- Leads shielding gas round the contact tip of a 630 A welding torch.
- Datum: the underside of a ceramic bush's flange, 30 mm across, measured downward.
- The bush has an M25 x 1 male thread, 10.5 mm long. The nozzle is cemented onto it, and the bush passes its heat to a cooled body.
- Contact tip, on the axis: 10 mm across down to 18.5 mm, then tapering to 5 mm at its end, 25.5 mm down. It is live; the nozzle may touch the work, so keep at least 3 mm between them.
- Gas arrives round the tip at 5.5 mm.
- The nozzle must enter a gap 32 mm wide, and the welder wants to see the arc.
- Heat from the arc: up to 200 W, mostly at the mouth. Spatter sticks and is scraped out.
- A wearing part: 200 a year with new torches, plus spares.

All the heat enters at the mouth and must leave through the thread at the top, so the nozzle is solid copper. Even 200 W over 20 mm, at a mean section of about 170 mm², drops only some 60 K. Spatter also sticks less to copper than to steel.

It is turned from bar, 28 mm across and 27.5 mm long, so its mouth reaches 2 mm past the tip. The outside tapers over the lower half to about 18 mm, which opens the view of the arc.

The bore is 18 mm and narrows to 16 mm at the mouth to gather the gas. The tightest place, where the tip's taper starts, still leaves 3.4 mm.

The M25 x 1 thread is 9 mm deep with a 2 mm relief behind it. The bush ends half a millimetre short of the floor, so the flange seats on the rim. Round the thread 1.5 mm of copper remains.

The part in FreeCAD (millimetres):

```python
"""Gas nozzle. Z counts up from its mouth; the underside of the bush's flange, the brief's datum, lies at Z = 27.5."""

import FreeCAD as App
import Part
from FreeCAD import Vector

EDGE = 0.3
NOZZLE_D, NOZZLE_TIP, NOZZLE_MOUTH, NOZZLE_CONE, NOZZLE_BORE = 28, 18.5, 16, 14, 18
JACKET_Z = 30
INSULATOR_FLANGE = (30, 2.5)
INSULATOR_M = 25
NOZZLE_THREAD = 9
NOZZLE_TOP = JACKET_Z - INSULATOR_FLANGE[1]


def section(*corners):
    """Half section about Z through corners (diameter, z); a third number chamfers that corner."""
    points = []
    for before, corner, after in zip(corners[-1:] + corners[:-1], corners, corners[1:] + corners[:1]):
        a, here, b = (Vector(c[0] / 2, 0, c[1]) for c in (before, corner, after))
        points += [here + (other - here).normalize() * corner[2] for other in (a, b)] if corner[2:] else [here]
    return Part.Face(Part.makePolygon(points + points[:1]))


thread = NOZZLE_TOP - NOZZLE_THREAD
profile = section((NOZZLE_MOUTH, 0), (NOZZLE_TIP - 1, 0), (NOZZLE_TIP + 0.5, 1.2), (NOZZLE_D, NOZZLE_CONE), (NOZZLE_D, NOZZLE_TOP, EDGE),
                  (INSULATOR_M, NOZZLE_TOP), (INSULATOR_M, thread), (INSULATOR_M + 0.2, thread), (INSULATOR_M + 0.2, thread - 2), (NOZZLE_BORE, thread - 2),
                  (NOZZLE_BORE, NOZZLE_CONE), (NOZZLE_MOUTH, 5))

result = profile.revolve(Vector(0, 0, 0), Vector(0, 0, 1), 360)
Part.show(result)
```
